A gate across the rear of a treadmill, behind the patient, shuts against an upright post beside a steel column. The post carries the latch, whose height is set once the gate hangs loaded. Heights are from the floor.

- It stands on a plate at 325 mm, which has a 24 mm hole for a cable.
- Two clamps with 35.2 mm bores, 40 mm high, hold it at 420 and 790 mm; each has an M8 set screw.
- The latch block and four bought collars slide on it and are fixed by screws; all suit a 35 mm shaft.
- The latch sits near 1,215 mm and takes up to 650 N, level, while the patient walks.
- A gate switch in a head for 35 mm tube sits with its underside at 1,440 mm and covers 20 mm of the post. Its 4 mm cable must be out of sight.
- Patients and staff touch it; it is wiped with disinfectant.
- 24 a year.

Paint would be scraped off by collars and set screws and would suffer from disinfectant, so the post is bare stainless tube, sawn to length. Tube also hides the cable, which comes up through the foot plate and leaves in the switch head.

The bores fix the outside at 35 mm. Common tube can come 0.2 mm or more over that and would not pass the collars, so it is ordered ground to 35 h9. The wall follows from the latch: above the upper clamp, which ends at 810 mm, the post stands free for 405 mm, and 650 N gives 263 N m. A 3 mm wall has a section modulus of 2,225 mm³, so the stress is 118 MPa, a little over half of what 304 yields at. With the length between the clamps, which bends too, the post gives way by about 3.5 mm at the latch.

It is 1,135 mm long, from the foot plate to 1,460 mm, which fills the switch head. It has no holes: latch and collars can be clamped at any height.

CAD program (CadQuery, mm):

```python
"""Latch post. z runs up from its lower end, which stands 325 above the floor.

POST_FOOT_Z and LATCH_POST_TOP are heights from the floor: the undersides of the 10 mm foot plate and of the switch head.
"""

import cadquery as cq

LATCH_POST_D = 35
POST_FOOT_Z = 315
LATCH_POST_TOP = 1440


def make_latch_post():
    return (
        cq.Workplane("XY")
        .circle(LATCH_POST_D / 2)
        .circle((LATCH_POST_D - 6) / 2)
        .extrude(LATCH_POST_TOP + 20 - POST_FOOT_Z - 10)
    )


result = make_latch_post()
```
